- Passes a finger's push through a toy drone's roof to a switch inside, and comes back by itself.
- Datum: a point on the key's axis, 0.1 mm above the roof's outer surface; depths run downward.
- Roof: 1.25 mm thick, with a bore of 4.33 mm at the surface that widens slightly downward.
- Switch: plunger top 6.4 mm down on the same axis, travel 0.25 mm.
- Under the roof, 11.5 mm behind the axis, a peg of 1.6 mm points down from a shoulder at 2.5 mm depth. It is 1.5 mm long.
- The key goes in from below, and mustn't fall out or jam.
- It should carry the bar of the power symbol.
- 100,000 a year.

Cap, spring and pusher are one ABS injection moulding, so no separate spring has to be fitted. The cap is 3.9 mm across at the top, which leaves 0.2 mm all round in the bore.

A flat arm, 2 × 1 mm, runs back to an eye that is cemented on the peg. It bends over 9.6 mm. Pressing the switch home takes 3 × 2,300 × 0.167 / 9.6³ × 0.25 = 0.33 N on top of the switch's own force. The arm's end then tilts by 1.5 × 0.25/9.6 = 0.039 rad, about 2.2°, and the cap's top, 3 mm above it, shifts 0.12 mm, so it stays clear of the bore.

A 1.8 mm stem reaches 2.9 mm below the arm and rests on the plunger. The symbol's bar is a groove 0.2 mm deep. The mould parts under the arm, and cap and stem taper away from that plane.

The part in FreeCAD (millimetres):

```python
"""Power key. A cap on a spring arm, whose eye is cemented on a peg under the roof. Its stem stands on the switch's plunger.
The brief's datum is at x = 0, y = 0.8, z = 35.3; here z runs up, and +y to the rear."""

import math
import FreeCAD as App
import Part
from FreeCAD import Vector

DRAFT = 1.0
KEY_Y = 0.8
KEY_D = 3.9
KEY_TOP = 35.3
SYMBOL_LINE = 0.5
SYMBOL_DEEP = 0.2
KEY_ARM_Z, KEY_ARM_W, KEY_ARM_T, KEY_STEM_D = 31.8, 2, 1, 1.8
KEY_PEG_Y, KEY_PEG_D, KEY_EYE_D = 12.3, 1.6, 3.8
BOARD_Z = 26
BOARD_T = 1.0
BOARD_TOP = BOARD_Z + BOARD_T
SWITCH_H = 1.4
PLUNGER_H = 0.5
PLUNGER_TOP = BOARD_TOP + SWITCH_H + PLUNGER_H


def pin(x, y, z0, z1, d, taper=DRAFT):
    """A boss or peg of diameter d at z0 that narrows toward z1."""
    h = abs(z1 - z0)
    return Part.makeCone(d / 2, d / 2 - h * math.tan(math.radians(taper)), h,
                         Vector(x, y, z0), Vector(0, 0, math.copysign(1, z1 - z0)))


def slot(x, y, z, length, width, height):
    """An upright slot with round ends, centred on x, y and long in y."""
    r = width / 2
    y0, y1 = y - length / 2 + r, y + length / 2 - r
    a, b = Vector(x + r, y0, z), Vector(x + r, y1, z)
    c, d = Vector(x - r, y1, z), Vector(x - r, y0, z)
    wire = Part.Wire([
        Part.LineSegment(a, b).toShape(),
        Part.Arc(b, Vector(x, y1 + r, z), c).toShape(),
        Part.LineSegment(c, d).toShape(),
        Part.Arc(d, Vector(x, y0 - r, z), a).toShape(),
    ])
    return Part.Face(wire).extrude(Vector(0, 0, height))


cap = pin(0, KEY_Y, KEY_ARM_Z, KEY_TOP, KEY_D + 0.13)
cap = cap.makeChamfer(0.15, [e for e in cap.Edges if abs(e.CenterOfMass.z - KEY_TOP) < 0.01])

eye = Vector(0, KEY_PEG_Y, KEY_ARM_Z)
arm = Part.makeBox(KEY_ARM_W, KEY_PEG_Y - KEY_Y, KEY_ARM_T, Vector(-KEY_ARM_W / 2, KEY_Y, KEY_ARM_Z))
arm = arm.fuse(Part.makeCylinder(KEY_EYE_D / 2, KEY_ARM_T, eye))
arm = arm.cut(Part.makeCylinder(KEY_PEG_D / 2 + 0.03, KEY_ARM_T, eye))

stem = pin(0, KEY_Y, KEY_ARM_Z, PLUNGER_TOP, KEY_STEM_D)
key = cap.multiFuse([arm, stem]).removeSplitter()

symbol = slot(0, KEY_Y + 1.2, KEY_TOP - SYMBOL_DEEP, 3, SYMBOL_LINE, 1)
result = key.cut(symbol)
Part.show(result)
```
